This is the main deck of a four-rotor camera aircraft; 2,000 are needed a year. From the aircraft's centre (x across, y toward the tail, mm), four arms lie under it and are held by M3 screws from below at (±19.1, ±25.4) and (±9.3, ±28), each arm bringing 25 N of lift from a motor at (±111.5, ±96.5). On top stand 5 mm standoffs with M3 threads at (±15.5, -73), (±9.3, -40), (±9.3, 28) and (±9.7, 78), control boards on M3 screws in a 30.5 mm square about (0, -3), and a video transmitter on M2 screws in a 20 mm square about (0, 59.5). The boards cover some of the arm screws' surroundings, so no spanner reaches them from above. The camera's lens reaches y = -85.2 above the deck, and the aircraft often lands hard.

Everything bolts to this deck from above or below, so a flat plate with straight-through holes does the job. I rout it from 3 mm phenolic laminate, about 171 mm long and 48 mm wide.

Six of the arm screws need a nut that nobody can hold once the boards are in. Their holes are 4.2 mm, for press nuts. The two at (±9.3, 28) share their place with a standoff, which serves as the nut, so those stay at 3.2 mm like the other M3 holes. The transmitter's holes are 2.2 mm.

The outline follows its loads: wide where the arms are clamped and narrow toward the tail. At the nose two prongs reach y = -89.4, 4 mm ahead of the lens. Two windows lie on the centre line, and a pair of small slots near the nose.

The part in CadQuery (millimetres):

```python
"""Bottom plate."""

import math
import cadquery as cq

CORNERS = [(-1, -1), (1, -1), (1, 1), (-1, 1)]  # front right, front left, rear left, rear right
BOTTOM_T = 3
M3_CLEAR, M2_CLEAR = 3.2, 2.2
NOSE_POST, FRONT_POST, REAR_POST, TAIL_POST = (15.5, -73), (9.3, -40), (9.3, 28), (9.7, 78)
OUTER_BOLT = (19.1, 25.4)
INNER_BOLT = REAR_POST  # the rear arms share this screw with a standoff
PRESS_NUT_HOLE = 4.2
RELIEF_D = 1.1
CHEEK_SLOT_X, CHEEK_SLOT_W = 10.5, 2.6
BOTTOM_OUTLINE = [(0, -87.8, 20), (6.6, -86.4, 1.2), (9.6, -90, 1.5), (19.1, -83, 11), (19.1, -69, 5), (16.6, -64, 5), (16.6, -41, 5),
                  (24, -33, 2), (22.9, -25, 8), (21.3, -19, 8), (21.6, 14, 5), (23.7, 20, 5), (23.7, 31, 3), (17.8, 39, 5),
                  (17.2, 50, 10), (13.6, 71, 10), (13.4, 82, 3.5), (6, 82, 2), (4, 79, 2), (0, 79, 0)]
BOTTOM_CHEEK_SLOTS = [(-81, 4.4)]
BOTTOM_WINDOWS = [[(0, 6, 2), (7, -3, 2), (0, -12, 2)], [(0, 66, 2), (5.5, 62, 2), (5.5, 53, 2), (0, 49, 2)]]
STACK_Y = -3
STACK_PITCH = 30.5
VTX_Y = 59.5
VTX_PITCH = 20


def both(*points):
    """Each point and its twin across the centre line."""
    return [(side * x, y) for x, y in points for side in (-1, 1)]


def outline(corners):
    """A closed wire through (x, y, corner radius)."""
    points, ends = [cq.Vector(x, y) for x, y, _ in corners], []
    for before, here, after, (*_, radius) in zip(points[-1:] + points, points, points[1:] + points[:1], corners):
        back, on = (before - here).normalized(), (after - here).normalized()
        reach = radius / math.tan(back.getAngle(on) / 2)
        ends.append((here + back * reach, here + on * reach))
    wire = cq.Workplane("XY").moveTo(ends[-1][1].x, ends[-1][1].y)
    for start, end in ends:
        wire = wire.lineTo(start.x, start.y).tangentArcPoint((end.x, end.y), relative=False)
    return wire.close()


def mirrored(half):
    """All the corners of an outline, from its half at +x."""
    return [c for c in half + [(-x, y, r) for x, y, r in reversed(half) if x] if c[0] or c[2]]


def symmetric(half):
    return outline(mirrored(half))


def slot_reliefs(slots):
    inset = 0.2
    return [(x + i * (CHEEK_SLOT_W / 2 - inset), y + j * (length / 2 - inset))
            for at, length in slots for x, y in both((CHEEK_SLOT_X, at)) for i, j in CORNERS]


def cheek_slots(slots):
    return [outline([(x + i * CHEEK_SLOT_W / 2, y + j * length / 2, RELIEF_D / 2) for i, j in CORNERS])
            for at, length in slots for x, y in both((CHEEK_SLOT_X, at))]


POSTS = both(NOSE_POST, FRONT_POST, REAR_POST, TAIL_POST)
PRESS_NUTS = both(OUTER_BOLT, (OUTER_BOLT[0], -OUTER_BOLT[1]), (INNER_BOLT[0], -INNER_BOLT[1]))
STACK_HOLES = [(i * STACK_PITCH / 2, j * STACK_PITCH / 2) for i, j in CORNERS]
STACK_POSTS = [(x, STACK_Y + y) for x, y in STACK_HOLES]
VTX_HOLES = [(i * VTX_PITCH / 2, j * VTX_PITCH / 2) for i, j in CORNERS]
VTX_POSTS = [(x, VTX_Y + y) for x, y in VTX_HOLES]
BOTTOM_HOLES = {M3_CLEAR: POSTS + STACK_POSTS, PRESS_NUT_HOLE: PRESS_NUTS, M2_CLEAR: VTX_POSTS, RELIEF_D: slot_reliefs(BOTTOM_CHEEK_SLOTS)}
windows = [symmetric(w) for w in BOTTOM_WINDOWS] + cheek_slots(BOTTOM_CHEEK_SLOTS)

part = symmetric(BOTTOM_OUTLINE).extrude(BOTTOM_T)
for window in windows:
    part = part.cut(window.extrude(BOTTOM_T))
for diameter, places in BOTTOM_HOLES.items():
    part = part.faces(">Z").workplane(origin=(0, 0, 0)).pushPoints(places).hole(diameter)

result = part
```
